A sheet-metal chain cover is screwed to a steel rib that runs down the slanted edge of a vehicle's leg. The cover's wall stands a nominal 1.5 mm off the rib, to leave room for paint and weld error. Something must fill that gap.

- Rib face: flat, 43 mm wide and 449 mm long.
- Three M6 screws pass through, 25 mm from the rib's inner long edge, at 66, 221 and 376 mm from its upper end.
- It must stay on the rib while the cover is off.
- It sees mud, water and vibration. The screws clamp it lightly.
- 160 a year are needed.

The gap varies with paint and welding, so the filler has to give. I use closed-cell EPDM sponge, which doesn't soak up water, 2 mm thick. In the nominal 1.5 mm gap it is squeezed by a quarter, and it still touches if the gap opens a little.

The pad covers the rib's whole face, 43 × 449 mm, so the joint is closed from end to end. Its holes are 7.5 mm for the M6 screws, wide enough that a pad stuck on slightly off still clears the threads.

The pad is glued to the rib, which keeps it there when the cover comes off. It is laser-cut flat, and one shape, turned over, serves both edges of the leg.

CAD program (CadQuery, mm):

```python
"""Slant rib pad. The rib's inner long edge lies at x = 105 and its upper end at y = 4; y runs down the rib."""

import math

import cadquery as cq

SKIN = 2
BOX_BOTTOM = 610
BOX_HALF = 263
ARM_X = 105
ARM_FOOT = (100, 172)
RIB_T = 6
RIB_X = (75, 148)
COVER_GAP, RIB_PAD_T = 1.5, 2  # the covers clear the welded ribs by this, and lie on sponge pads
COVER_SCREWS_X = (88, 130)
SLANT_SCREWS = (70, 225, 380)
COVER_HOLE = 7.5

RIB_OUT = RIB_T + COVER_GAP  # from the arm's edge to the covers
ARM_HALF, KNEE = BOX_HALF - RIB_OUT, BOX_BOTTOM + SKIN
SLANT = math.hypot(ARM_FOOT[0] - ARM_HALF, ARM_FOOT[1] - KNEE)
t = RIB_PAD_T
hole = COVER_HOLE

result = (
    cq.Workplane("XY")
    .workplane(offset=-t / 2)
    .moveTo(ARM_X, 4)
    .rect(RIB_X[1] - ARM_X, SLANT - 14 - 4, centered=False)
    .pushPoints([(COVER_SCREWS_X[1], y) for y in SLANT_SCREWS])
    .circle(hole / 2)
    .extrude(t)
)
```
